A block of lockers stands 82 mm above its cabinet's floor on two of these, one along the front and one along the rear, which share about 900 N. From the cabinet's middle and the floor's upper face, M8 bolts at ±108 mm, 140 mm out, hold the part down over two 60 mm wide bearers that end 182 mm out; the lockers' face sheets lie 212.5 mm out, their walls stand at ±22 and ±268 mm, and M5 screws at ±70 and ±200 mm, 51 mm up, fix the sheets. A 16 mm passage for a lead is needed at the middle, 51 mm up, and behind one sheet two M4 screws for a stay at -275 and -220 mm, 62.5 mm up, must lie flush; 400 are needed a year.

The load comes down outside the bearers' ends, so the part has to carry it inward. I fold it from 3 mm 5052 sheet: an 88.5 mm foot under the bolts, an upright web against the face sheet, and a 22.5 mm flange on which the walls stand.

The foot bends where the bearers end, 29 mm inside the web. With 450 N over two bearer widths that is 450 x 29/(120 x 3²/6) = 73 MPa, well under the sheet's yield of about 190 MPa.

The web is 570 mm long, so the walls at ±268 mm have 17 mm to spare. The foot needs only 400 mm. Holes of 6.4 mm take pressed-in M5 nuts, so the lockers are screwed on from outside. The stay's holes are countersunk, since the sheet lies flat over them. One form serves front and rear.

The model, in CadQuery:

```python
"""Sill, drawn as the rear one. x and y count from the cabinet's middle, z from the ground; the upper face of the cabinet's floor lies at z = 404."""

import cadquery as cq

SIDES = (-1, 1)
CLEAR = {3: 3.4, 4: 4.5, 5: 5.5, 6: 6.6, 8: 9}  # ISO 273 clearance holes
CLINCH = {4: (5.4, 7.9, 2), 5: (6.4, 8.7, 2), 6: (8.7, 11, 4)}  # self-clinching nuts: hole, body, height
COVER_Z1 = 337
DECK_T = 5
DECK_Z = COVER_Z1 + DECK_T
POST_Y = 140
CAB_W = 434
BEARER_U = 108
BEARER_S = 60
CAB_Z0 = DECK_Z + BEARER_S
SKIN_T = 2
CARCASS_Y = 212.5
SILL_T, SILL_Z1, SILL_U, SILL_FOOT_U, SILL_FOOT_Y, SILL_TOP_Y = 3, 486, 285, 200, 124, 190
SILL_SCREWS, SILL_SCREW_Z, READER_WAY = (-200, -70, 70, 200), 455, 16
STAY_SCREWS = [(-275, 466.5), (-220, 466.5)]

z0 = CAB_Z0 + SKIN_T

# Bent sheet: foot, upright and top flange
sill = (
    cq.Workplane("YZ")
    .polyline([
        (SILL_FOOT_Y, z0),
        (CARCASS_Y, z0),
        (CARCASS_Y, SILL_Z1),
        (SILL_TOP_Y, SILL_Z1),
        (SILL_TOP_Y, SILL_Z1 - SILL_T),
        (CARCASS_Y - SILL_T, SILL_Z1 - SILL_T),
        (CARCASS_Y - SILL_T, z0 + SILL_T),
        (SILL_FOOT_Y, z0 + SILL_T),
    ])
    .close()
    .extrude(SILL_U, both=True)
    .edges("|X").edges(">>Y[-2]").fillet(SILL_T)
    .edges("|X").edges(">Y").fillet(2 * SILL_T)
)

# Outline seen from the front, narrower at the foot
half = [(SILL_FOOT_U, z0 - 1), (SILL_FOOT_U, z0 + 14), (SILL_U, z0 + 24), (SILL_U, SILL_Z1 + 1)]
front = (
    cq.Workplane("XZ")
    .polyline(half + [(-x, z) for x, z in half[::-1]])
    .close()
    .extrude(-CAB_W)
    .edges("|Y").edges(">>Z[1] or >>Z[2]").fillet(3)
)
sill = sill.intersect(front)

sill = (
    sill.copyWorkplane(cq.Workplane("XY", origin=(0, 0, z0 + SILL_T)))
    .pushPoints([(s * BEARER_U, POST_Y) for s in SIDES])
    .hole(CLEAR[8])
)

# Local x runs along z, local y along x
sill = (
    sill.copyWorkplane(cq.Workplane("ZX", origin=(0, CARCASS_Y, 0)))
    .pushPoints([(SILL_SCREW_Z, u) for u in SILL_SCREWS])
    .hole(CLINCH[5][0])
    .pushPoints([(SILL_SCREW_Z, 0)])
    .hole(READER_WAY)
    # Holes for ISO 10642 countersunk screws
    .pushPoints([(z, u) for u, z in STAY_SCREWS])
    .cskHole(CLEAR[4], 2 * 1.12 * 4, 90)
)

result = sill
```
